One 8 mm cable and two 6 mm air hoses come out of a lifting ram and have to reach fittings spread along the gripper beam below. They need a protected way above the beam's moving jaws. Design it; 20 are made a year.

Datum: the beam's middle and top face.
- The lines come out of the ram's side at -677 mm, about 115 mm above the beam.
- One hose drops to the beam at -440 mm and the cable at -150 mm. The other hose goes on to 400 mm.
- Two posts stand at ±328 mm, with their screws 113 mm behind the beam's middle. Each ends in a flat lug, 160 mm above the beam, with one M5 screw and its nut below.
- When the gripper is fully raised, a bridge girder passes 62 mm behind the posts' screws.
- The beam moves at up to 1 m/s and brakes hard, so nothing may flap or chafe.

A closed tube keeps the lines together and needs no lid. I use 40 mm square aluminium tube with a 3 mm wall: the 34 mm inside takes the three lines side by side, and the whole piece weighs about 1.1 kg on a beam that is lifted at every cycle.

It runs from -565 to 348 mm. The lines enter at the open left end, and the long hose leaves at the open right end, close to its fitting. The other two drop through 25 mm holes in the floor, which take rubber grommets.

At each post the floor has a 5.5 mm hole for the screw. An 11 mm hole in the roof above it lets screw and driver in. From the screws the tube reaches 20 mm back, which leaves 42 mm to the girder.

With plain open ends the lines would cross a bare sawn edge with nothing to hold them, and would chafe there. So each end has two 6 mm holes in the rear wall, 15 mm from the end and 12 mm apart in height, for a cable tie, and its inner edges are rounded to 1 mm. The tie goes in through one hole, round the lines and out through the other, and is closed behind the tube. Its head stands out about 7 mm, which leaves 35 mm to the girder. The lines get a spiral sleeve where they pass the ends.

Sawing, drilling, rounding those edges and anodising are all it needs.

CAD program (OpenSCAD, mm):

```openscad
// Duct; x from the beam's middle, y from the posts' screws, z from the tube's underside, 160 mm above the beam.

$fn = 96;
eps = 0.01;

CLEAR_5 = 5.5;
CLEAR_10 = 11;
DUCT = 40;
DUCT_WALL = 3;
DUCT_X = [-565, 348];
DUCT_OUTLETS = [-440, -150];
DUCT_HOLE = 25;
STILT_X = 328;
MOUTH_R = 1;
TIE_HOLE = 6;
TIE_INSET = 15;
TIE_PITCH = 12;

DUCT_LENGTH = DUCT_X[1] - DUCT_X[0];
BORE = DUCT - 2 * DUCT_WALL;

UP = [0, 0, 0];
DOWN = [180, 0, 0];
BACK = [-90, 0, 0];

// A hole from the outer face at p through the wall; turn points its axis outwards.
module drilled(p, turn, d) {
    translate(p) rotate(turn) translate([0, 0, -DUCT_WALL - eps])
        cylinder(d = d, h = DUCT_WALL + 2 * eps);
}

// The bore cut lengthwise, flared by MOUTH_R at both ends.
module bore_profile() {
    difference() {
        translate([DUCT_X[0] - eps, -BORE / 2 - MOUTH_R])
            square([DUCT_LENGTH + 2 * eps, BORE + 2 * MOUTH_R]);
        for (side = [0, 1]) mirror([0, side])
            offset(r = MOUTH_R) offset(delta = -MOUTH_R)
                translate([DUCT_X[0], BORE / 2]) square([DUCT_LENGTH, DUCT_WALL]);
    }
}

// Square bore whose rounded mouths meet in mitred corners.
module bore() {
    translate([0, 0, DUCT / 2]) intersection() {
        linear_extrude(DUCT, center = true) bore_profile();
        rotate([90, 0, 0]) linear_extrude(DUCT, center = true) bore_profile();
    }
}

difference() {
    translate([DUCT_X[0], -DUCT / 2, 0]) cube([DUCT_LENGTH, DUCT, DUCT]);
    bore();  // the lines cross the edges of its mouths
    for (x = [-STILT_X, STILT_X]) {
        drilled([x, 0, 0], DOWN, CLEAR_5);
        drilled([x, 0, DUCT], UP, CLEAR_10);  // lets screw and driver in
    }
    for (x = DUCT_OUTLETS) drilled([x, 0, 0], DOWN, DUCT_HOLE);
    // a cable tie at each end holds the lines
    for (x = [DUCT_X[0] + TIE_INSET, DUCT_X[1] - TIE_INSET], z = [-TIE_PITCH / 2, TIE_PITCH / 2])
        drilled([x, DUCT / 2, DUCT / 2 + z], BACK, TIE_HOLE);
}
```
